Two castors at each end of an indoor robot need a seat higher than its floor plate. The same part serves both ends, 600 a year. Datum: the floor plate's upper face, midway between the two castors; x runs lengthwise, outward.

- Castor top plates, 60 x 60, bear upward at height 27, centred at y ±168, each with four M6 screws on a 48 mm square, driven from below.
- Each castor sweeps a 96 mm circle and passes a 104 mm hole in the floor plate. The floor plate ends at x 62.5.
- Each castor carries up to 500 N, acting 23 mm off its swivel axis.
- A steel sensor bracket is fixed on top for good, its 3 mm web at x -42 from y 186 to 244.
- Electronics screw on top with M4 at (0, ±68), (0, -47) and (0, -123).
- Two lengthwise steel tubes, 30 wide and 20 high, lie on the floor plate and are welded end-on to the seat's inner side at x -56.5, from y ±218 to ±248.
- The floor plate is 4 mm steel. Dry rooms.

A U-shaped bridge in 4 mm S235, lasered and bent twice, gives both castors one flat seat and welds down along two legs. The legs are 105 mm apart inside. That clears the 96 mm sweep by 4.5 mm a side and lands them just outside the 104 mm hole, the outer one on the 10.5 mm rim that is left.

The length of 500 mm reaches past the sensor bracket at y 244 and the lengthwise tubes at y ±248, whose ends meet the flat of the inner leg. Over all it is 113 mm wide and 31 mm high.

With 500 N acting 23 mm off centre, the nearer leg takes 500 × 77.5 / 109 = 356 N. At the screw row, 30.5 mm away, that bends a 60 mm strip, less two 8.7 mm holes, to about 95 MPa. S235 yields at 235.

The 8.7 mm holes take M6 self-clinching nuts, so the screws can be driven from below with nothing to hold above. The M4 holes are tapped straight into the sheet.

CAD program (OpenSCAD, mm):

```openscad
// Castor bridge.

$fn = 96;
eps = 0.01;

SIDES = [-1, 1];
CLINCH_HOLE = 8.7;  // self-clinching M6 nuts: hole
BASE_Z = 39;
BASE_T = 4;
BASE_TOP = BASE_Z + BASE_T;
BRIDGE_L = 500;
BRIDGE_W = 113;
BRIDGE_T = 4;
CASTOR_Y = 168;
CASTOR_H = 70;
CASTOR_HOLES = 48;
BRIDGE_TOP = CASTOR_H + BRIDGE_T;
DRIVER_HOLES = [[0, -68], [0, 68]];
CONVERTER_Y = -85;
CONVERTER_HOLES = [[0, -38], [0, 38]];

BRIDGE_TAPPED = [each DRIVER_HOLES, for (p = CONVERTER_HOLES) [p.x, CONVERTER_Y + p.y]];

height = BRIDGE_TOP - BASE_TOP;

// The four corners of a centred pattern.
module grid(size) {
    for (sx = SIDES, sy = SIDES)
        translate([sx * size.x / 2, sy * size.y / 2])
            children();
}

// A rectangle that stands on the x axis, with its upper corners rounded.
module arch(w, h, r) {
    hull() {
        translate([-w / 2, 0])
            square([w, h - r]);
        for (sx = SIDES)
            translate([sx * (w / 2 - r), h - r])
                circle(r);
    }
}

// The section of sheet that is bent into a channel, with an inside radius of one thickness.
module bent_section(w, h, t) {
    difference() {
        arch(w, h, 2 * t);
        translate([0, -eps])
            arch(w - 2 * t, h - t + eps, t);
    }
}

// A hole through the top of the bridge.
module hole(d) {
    translate([0, 0, height - BRIDGE_T - 1])
        cylinder(d = d, h = BRIDGE_T + 2);
}

module bridge() {
    difference() {
        rotate([90, 0, 0])
            linear_extrude(BRIDGE_L, center = true)
                bent_section(BRIDGE_W, height, BRIDGE_T);
        for (sy = SIDES)
            translate([0, sy * CASTOR_Y])
                grid([CASTOR_HOLES, CASTOR_HOLES])
                    hole(CLINCH_HOLE);
        for (p = BRIDGE_TAPPED)
            translate(p)
                hole(4);
    }
}

bridge();
```
